A removable cover is needed for the front of a tracked robot's hull, over the two drive motors, where it takes knocks from kerbs and stones. Take the hull's front face and the floor's underside as datums.

The hull is 193 mm wide. Its side walls rise upright to 29.5 mm, then slope back to their full height of 56.5 mm at 17.5 mm behind the front face. Between them the front face is only the floor's turned-up lip, 15 mm high. Two M4 nuts sit in the front face at ±54 mm from the centre, 8.5 mm up. Two more sit in the top flanges at ±66 mm, 45 mm back. A hinged lid begins 52.5 mm back and must stay free. The tracks run beside the hull, from 105.5 mm off its centre. We build 300 robots a year.

The cover follows the hull's own profile: a flat top, a slope of 57 degrees and an upright front. One 1.5 mm S235 sheet with two bends gives all three faces. Laser cutting and folding suit 300 a year, and powder coating protects the steel.

It is 195 mm wide, so it covers the wall edges by 1 mm a side and stays well inside the tracks. The slope passes about 1 mm clear of the walls' sloping edges, so the plate seats on the top flanges and the front face, where its screws are. The front reaches 0.5 mm below the floor's underside and hides the joint. The top stops 1.1 mm short of the lid.

The top screws have 4.5 mm round holes. The front ones have upright slots, 4.5 × 6.5 mm, centred on the nuts 8.5 mm up. Round holes would allow the plate only 0.25 mm up or down, and two folds can leave it further out than that; the slots allow 1.25 mm each way. They end 3.25 mm below the lip's top, so that none stands open in front of the motors, and the screws' 7 mm heads cover them when centred. The lower corners are rounded to 1.5 mm.

The model, in OpenSCAD:

```openscad
/*
Nose plate.

z = 0 is the ground and y = 0 the hull's middle; the nose looks to -y.
The hull's front face lies at y = -242.5, the floor's underside at z = 55.
*/

$fn = 96;
eps = 0.01;

DECK = 113;  // top of the lid above the ground
SHEET = 1.5;
HULL_X = 97.5;  // half the width of the covers
HULL_Y = 244;  // half the length
BLUNT_R = 1.5;
NOSE_SEAM = -191.1;
NOSE_KNEE = -227;
NOSE_SLOPE = 57;
NOSE_FOOT = DECK - 58.5;
NOSE_DROP = (HULL_Y + NOSE_KNEE) * tan(NOSE_SLOPE);
NOSE_TOP_SCREW = [66, -197.5];
NOSE_SCREW_X = 54;
NOSE_SCREW_Z = DECK - 49.5;
NOSE_SLOT = 2;  // the slots take up the folds' error in height
CLEAR_M4 = 4.5;

function polar(r, degrees, about = [0, 0]) = about + r * [cos(degrees), sin(degrees)];

function bearing_of(a, b) = atan2(b[1] - a[1], b[0] - a[0]);

module both() {
    children();
    mirror([1, 0, 0]) children();
}

// One face of a bent sheet, at a depth below its outside.
function fold_line(points, t, depth, steps = 16) =
    let (
        last = len(points) - 1,
        ways = [for (i = [0 : last - 1]) bearing_of(points[i], points[i + 1])]
    )
    concat(
        [polar(depth, ways[0] + 90, points[0])],
        [for (i = [1 : last - 1])
            let (
                way = ways[i - 1],
                turn = (ways[i] - way + 360) % 360,
                centre = polar(2 * t / cos(turn / 2), way + turn / 2 + 90, points[i])
            )
            for (k = [0 : steps]) polar(2 * t - depth, way - 90 + turn * k / steps, centre)],
        [polar(depth, ways[last - 1] + 90, points[last])]
    );

// The section of a bent sheet, whose outside runs through points and turns left at each bend.
module folded(points, t) {
    outside = fold_line(points, t, 0);
    inside = fold_line(points, t, t);
    polygon(concat(outside, [for (i = [len(inside) - 1 : -1 : 0]) inside[i]]));
}

// Cuts a profile, drawn in x and z, through the front of the nose.
module front_cut(x, z) {
    translate([x, -HULL_Y + SHEET + eps, z])
        rotate([90, 0, 0])
            linear_extrude(SHEET + 2 * eps)
                children();
}

module nose() {
    difference() {
        rotate([90, 0, 90])
            linear_extrude(2 * HULL_X, center = true)
                folded([
                    [NOSE_SEAM, DECK],
                    [NOSE_KNEE, DECK],
                    [-HULL_Y, DECK - NOSE_DROP],
                    [-HULL_Y, NOSE_FOOT]
                ], SHEET);

        both() {
            // blunt lower corner
            front_cut(HULL_X - BLUNT_R, NOSE_FOOT + BLUNT_R)
                difference() {
                    translate([0, -BLUNT_R - eps]) square(BLUNT_R + eps);
                    circle(BLUNT_R);
                }

            // top screw
            translate([NOSE_TOP_SCREW[0], NOSE_TOP_SCREW[1], DECK - SHEET - eps])
                cylinder(h = SHEET + 2 * eps, d = CLEAR_M4);

            // front screw
            front_cut(NOSE_SCREW_X, NOSE_SCREW_Z)
                hull()
                    for (side = [1, -1])
                        translate([0, side * NOSE_SLOT / 2]) circle(d = CLEAR_M4);
        }
    }
}

nose();
```
